A truck's contact bumper is a hoop of two round tubes, one above the other. Design the upright that ties them together on each side.

The tubes are steel, 25 in diameter with a 1.5 wall, and run parallel at this place with their centres 112 apart. The upright stands in their common plane. The truck's skirt is at least 35 inboard of that plane, and the hoop can float 12 toward it.

A bump often meets only one tube. At the end of the hoop's travel that is 400 N, and the upright has to hand half of it to the other tube. The hoop is scraped along racks and door frames, so nothing should catch. 300 a year.

Half of 400 N at 56 mm from the upright's middle makes 11 N m. Tube of 22 x 2 has a section modulus of 577 mm³ and sees 19 MPa, so plain S235 is ample.

The tube is sawn 97 long and both ends are coped to the rails' 25 mm diameter. It then sits between the rails without a gap, 87 long at the bottom of the copes, and holds their spacing while it is welded. The cope's thin tips are cut off flat by the 97 length.

At 22 it is narrower than the rails by 1.5 on each side. It stays behind their outer line, so a door frame slides along the rails and misses the upright, and the weld has a ledge to lie on. Inboard, 12 mm remain to the skirt with the hoop pushed right over.

The model, in FreeCAD:

```python
"""Bumper post. Coped at both ends to sit between the rails.

Drawn lying, about its middle: x runs up the post and z along the rails. RAIL_Z holds the rails' heights above the floor.
"""

import FreeCAD as App
import Part
from FreeCAD import Vector

RAIL_D = 25
RAIL_Z = (106, 218)
X = Vector(1, 0, 0)
Z = Vector(0, 0, 1)

POST_HALF = (RAIL_Z[1] - RAIL_Z[0]) / 2
LENGTH = 2 * POST_HALF - 15

post = Part.makeCylinder(11, LENGTH, Vector(-LENGTH / 2, 0, 0), X)
post = post.cut(Part.makeCylinder(9, 2 * POST_HALF, Vector(-POST_HALF, 0, 0), X))

rail = Part.makeCylinder(RAIL_D / 2, 24, Vector(POST_HALF, 0, -12), Z)
post = post.cut(rail)
post = post.cut(rail.rotated(Vector(0, 0, 0), Z, 180))

result = post
Part.show(result)
```
